In a gantry with two base stages, this plate ties the right-hand carriage to the bracket that carries the cross beam, and sets the beam square to the travel. From the carriage's centre, with x outboard, the 65 × 65 mm carriage has M6 threads at (±25, ±12.5) that take 8 mm of screw, and true side faces 8.5 mm high; the bracket's foot, 92 × 65 mm and centred at x = −137.5, has M6 screws at ±25 and ±12.5 mm from its own centre and must be located along its front edge, y = −32.5; a cable chain needs two M3 threads at (71, ±8). The stage's end plate rises 7.5 mm above the carriage's face, as little as 2.5 mm beyond its end in normal travel, the bending moment reaches 17 N m, and 150 plates a year are needed.

Squareness is the real task, so the plate brings its own reference. Two 3 mm dowels at (34, ±29) reach down past the carriage's outboard side; pushed against it before the screws are tightened, they set the beam's angle over a 58 mm base. Two 4 mm dowels, 84 mm apart, locate the bracket's front edge. Both dowel lines are reamed in one set-up, so they are true to each other.

The plate is milled from 6061, 9.5 mm thick. Across a pair of its counterbored holes the section modulus is about 680 mm³, and 17 N m gives 25 MPa. Low heads sink 4.5 mm, and an M6 × 12 then enters the carriage by 7 mm.

Over the stage the plate is no wider than the carriage, so it never meets the raised end plate. Only well inboard does it widen to 73.5 mm under the bracket. The outboard tab ends at 100.5 mm and carries the chain's threads.

The part in CadQuery (millimetres):

```python
"""Long plate. Its two lower dowels square the bridge on the carriage; the tab takes a cable chain."""

import cadquery as cq

CLEAR = {1.6: 1.8, 2: 2.4, 2.5: 2.9, 3: 3.4, 6: 6.6}
LEAD_IN = 0.3
PRESS = 0.02  # interference of dowels
M6_CBORE, LOW_CBORE_DEEP = 11, 4.5
GRID = 25  # the M6 screws of carriage and bracket stand at ±GRID and ±GRID / 2
SPAN = 525
WIDTH = 65
CARRIAGE = 65
PLATE_T = 9.5
PLATE_CORNER = 5
PLATE_GAP = 150
TAB_REACH, TAB_HOLE_X, TAB_HOLE_Y = 100.5, 71, 8
FLARE_X, FLARE_R, PAD_FRONT, PAD_BACK = (70, 80), 10, 38, 35.5
BRACKET_X = 137.5  # inboard of a base stage
DOWEL = 4
DOWEL_X = 42
SQUARE_DOWEL = 3
SQUARE_DOWEL_Y = 29
BRACKET_FOOT = 65
PLATE_IN = (SPAN - PLATE_GAP) / 2


def four(x, y):
    return [(-x, -y), (x, -y), (x, y), (-x, y)]


PLATE_SCREWS = four(GRID, GRID / 2)
TAB_HOLES = [(TAB_HOLE_X, -TAB_HOLE_Y), (TAB_HOLE_X, TAB_HOLE_Y)]
SQUARE_DOWELS = [((CARRIAGE + SQUARE_DOWEL) / 2, y) for y in (-SQUARE_DOWEL_Y, SQUARE_DOWEL_Y)]
PAD_HOLES = [(x - BRACKET_X, y) for x, y in PLATE_SCREWS]
PAD_DOWELS = [(x - BRACKET_X, -(BRACKET_FOOT + DOWEL) / 2) for x in (-DOWEL_X, DOWEL_X)]


def long_outline():
    y, c = WIDTH / 2, PLATE_CORNER
    return [(TAB_REACH, y - c), (TAB_REACH - c, y), (-FLARE_X[0], y), (-FLARE_X[1], PAD_BACK),
            (c - PLATE_IN, PAD_BACK), (-PLATE_IN, PAD_BACK - c), (-PLATE_IN, c - PAD_FRONT), (c - PLATE_IN, -PAD_FRONT),
            (-FLARE_X[1], -PAD_FRONT), (-FLARE_X[0], -y), (TAB_REACH - c, -y), (TAB_REACH, c - y)]


def seat(work, points, d):
    """Fitting bores with their lead-in."""
    return work.pushPoints(points).cskHole(d, d + 2 * LEAD_IN, 90)


flare = cq.selectors.BoxSelector((-FLARE_X[1] - 1, -PAD_FRONT - 1, 0), (-FLARE_X[0] + 1, PAD_FRONT + 1, PLATE_T))

plate = (
    cq.Workplane("XY")
    .polyline(long_outline()).close()
    .extrude(PLATE_T)
    .edges("|Z").edges(flare).fillet(FLARE_R)
    .faces(">Z").workplane(origin=(0, 0, PLATE_T))
    .pushPoints(PLATE_SCREWS).cboreHole(CLEAR[6], M6_CBORE, LOW_CBORE_DEEP)
    .pushPoints(PAD_HOLES).hole(6)
)
plate = seat(plate, PAD_DOWELS, DOWEL - PRESS)
plate = seat(plate, SQUARE_DOWELS, SQUARE_DOWEL - PRESS)
plate = plate.pushPoints(TAB_HOLES).hole(3)

result = plate
```
